This plate closes the welded stand of a palletizing robot and carries the robot's base. 150 are needed a year, for indoor use.

Datum: the plate's centre, x and y along its sides.

- Frame below: 100 mm wide tubes, 1,080 mm (x) by 1,180 mm (y) over the outside, with two cross tubes along x at y = ±230.
- Four base feet with soles of 136 (radial) by 274 mm, centred at radius 475, at 51°, 129°, 231° and 309° from x.
- Two M20 bolts per foot, at radius 465 and 62 mm to each side of the foot's centre line; nuts go on from below.
- Two 12 mm locating pins, 32 mm long, at radius 505 on the 51° and 231° lines. They stand 18 mm proud and must come out again.
- The four soles must sit in one plane once the stand is welded.
- Each foot pushes or pulls with up to 25 kN.

The bolts fall between the tubes, which leaves the nuts free but makes the plate bridge 210 mm. I choose 20 mm S235, which welds readily to the frame. Taken as a simply supported strip 282 mm wide and 18 mm thick, it sees 25,000 × 210 / 4 ÷ (282 × 18² / 6) = 86 MPa, well under the 225 that S235 yields at in this thickness.

The outline and eight 22 mm bolt holes are laser cut. The plate ends flush with the frame at 1,080 by 1,180 mm.

Welding will warp it, so each foot gets a seat of 144 by 282 mm, milled 2 mm deep afterwards in one setting. That leaves 4 mm round each sole.

The pin holes are reamed 14 mm deep from the seats, so each pin is pressed down onto a shoulder and stands 18 mm proud. A 6 mm hole runs on through the plate, to knock the pin out from below.

The model, in build123d:

```python
"""Table top."""

from build123d import *

CLEAR = {3: 3.4, 4: 4.5, 5: 5.5, 6: 6.6, 8: 9, 10: 11, 12: 13.5, 16: 17.5, 20: 22}
LEG = 100
LEG_X = 490
LEG_Y = 540
TUBE_R = 8
TOP_T = 20
TABLE_SEAT, TABLE_SEAT_DEPTH = (144, 282, 46), 2  # under each foot of the base: milled in one plane after welding, and left bare
TABLE_PIN_HOLE, TABLE_KNOCK_OUT_D = (12, 14), 6  # each locating pin is pressed down onto a shoulder
FOOT_ANGLE = 51
BOLT_R, BOLT_SPAN, EYE_BOLT_R, SOLE_R = 465, 124, 505, 475
MAX = (Align.CENTER, Align.CENTER, Align.MAX)


def revolved(*points):
    """The solid that a half section of (r, z) corners sweeps about z; a third number rounds that corner."""
    with BuildPart() as solid:
        with BuildSketch(Plane.XZ) as half:
            Polygon(*[p[:2] for p in points], align=None)
            for r, z, radius in (p for p in points if len(p) > 2):
                fillet(half.vertices().sort_by_distance((r, z, 0))[0], radius)
        revolve(axis=Axis.Z)
    return solid.part


def drilled(d, depth, sink=None):
    """A through hole below the face at z = 0; sink: a counterbore's diameter and depth."""
    Cylinder(d / 2, depth, align=MAX, mode=Mode.SUBTRACT)
    if sink:
        Cylinder(sink[0] / 2, sink[1], align=MAX, mode=Mode.SUBTRACT)


def reamed(d, depth):
    """A blind hole for a pin below the face at z = 0."""
    add(revolved((0, 0), (d / 2, 0), (d / 2, -depth), (0, -depth - 0.3 * d)), mode=Mode.SUBTRACT)


FOOT_ANGLES = (FOOT_ANGLE, 180 - FOOT_ANGLE, 180 + FOOT_ANGLE, -FOOT_ANGLE)
BASE_BOLTS = [Pos((Rot(0, 0, a) * Pos(BOLT_R, s * BOLT_SPAN / 2)).position) for a in FOOT_ANGLES for s in (-1, 1)]
SOLES = [Rot(0, 0, a) * Pos(SOLE_R, 0) for a in FOOT_ANGLES]
BASE_DOWELS = [Rot(0, 0, a) * Pos(EYE_BOLT_R, 0) for a in FOOT_ANGLES[::2]]  # the round pin, the diamond pin

with BuildPart() as top:
    with BuildSketch():
        RectangleRounded(2 * LEG_X + LEG, 2 * LEG_Y + LEG, TUBE_R)
        with Locations(*BASE_BOLTS):
            Circle(CLEAR[20] / 2, mode=Mode.SUBTRACT)
    extrude(amount=TOP_T)
    with BuildSketch(Plane.XY.offset(TOP_T)), Locations(*SOLES):
        RectangleRounded(*TABLE_SEAT)
    extrude(amount=-TABLE_SEAT_DEPTH, mode=Mode.SUBTRACT)
    with Locations((0, 0, TOP_T - TABLE_SEAT_DEPTH)), Locations(*BASE_DOWELS):
        reamed(*TABLE_PIN_HOLE)
        drilled(TABLE_KNOCK_OUT_D, TOP_T)

result = top.part
```
